A speed controller is mounted in the upright front wall of a turntable's cabinet, and spilled product and detergent can run down that wall. Please design the seal behind the controller's front.

Measured from the controller's middle, the front is a plastic plate, 60 mm wide and 100 mm high, with 4 mm corner radii. The box behind it is 52 x 80 mm and passes through a 53 x 81 mm cut-out in 1.5 mm steel sheet. Only two M4 screws hold the controller, 45 mm above and below the middle. They pass through 6 mm holes in the wall, so water mustn't creep in along them either.

The plastic front shouldn't bend when the screws are tightened, so the seal has to close under little force. Nothing moves here once it's fitted. One goes into each machine, 300 a year.

Two screws have to close the whole joint, so the rubber must be soft. I choose EPDM of 30 Shore A, 2 mm thick, squeezed to 1.7 mm. Free to spread, such rubber has a modulus of about 1 MPa. Gripped between two faces it can only bulge at its edges, and strips this thin act like 2.4 MPa at the sides and 9 MPa at top and bottom. On 570 and 1,070 mm² of wall, 15% of squeeze then takes up to 1,650 N, or 825 N a screw, which isn't little. So tighten the screws to 0.4 N m and no further. That pulls about 500 N each and closes the rubber to between 1.7 and 1.8 mm, depending on how far it slips. The sides still press on the wall with about 0.2 MPa, ample against water that runs down, and the front, 4 mm thick, gives by less than 0.1 mm at its upper and lower edges. EPDM also stands detergent.

The outline matches the controller's front. The opening is 52 x 80 mm, the size of the box itself, so the rubber lies close round it and covers the 0.5 mm gap in the wall's cut-out. That leaves strips 4 mm wide at the sides, of which 3.5 mm bear on the wall, and 10 mm at top and bottom, where the screws pass.

The screw holes are 3.8 mm, slightly under the M4 thread. The rubber hugs the screws and keeps water out of the larger holes behind.

It is cut from sheet in one piece on a steel-rule die, which needs no mould and leaves no joint.

The part in FreeCAD (millimetres):

```python
"""Controller gasket."""

import FreeCAD as App
import Part
from FreeCAD import Vector

CONTROLLER_W = 60
CONTROLLER_H = 100
CONTROLLER_R = 4
CONTROLLER_CUT_W = 52
CONTROLLER_CUT_H = 80
CONTROLLER_GASKET_T = 2
CONTROLLER_GASKET_HOLE = 3.8
CONTROLLER_HY = 90

gasket = Part.makeBox(
    CONTROLLER_W, CONTROLLER_H, CONTROLLER_GASKET_T,
    Vector(-CONTROLLER_W / 2, -CONTROLLER_H / 2, 0),
)
corners = [e for e in gasket.Edges if e.BoundBox.ZLength > CONTROLLER_GASKET_T / 2]
gasket = gasket.makeFillet(CONTROLLER_R, corners)

window = Part.makeBox(
    CONTROLLER_CUT_W, CONTROLLER_CUT_H, CONTROLLER_GASKET_T + 2,
    Vector(-CONTROLLER_CUT_W / 2, -CONTROLLER_CUT_H / 2, -1),
)
holes = [
    Part.makeCylinder(CONTROLLER_GASKET_HOLE / 2, CONTROLLER_GASKET_T + 2, Vector(0, y, -1))
    for y in (-CONTROLLER_HY / 2, CONTROLLER_HY / 2)
]

result = gasket.cut([window] + holes)
Part.show(result)
```
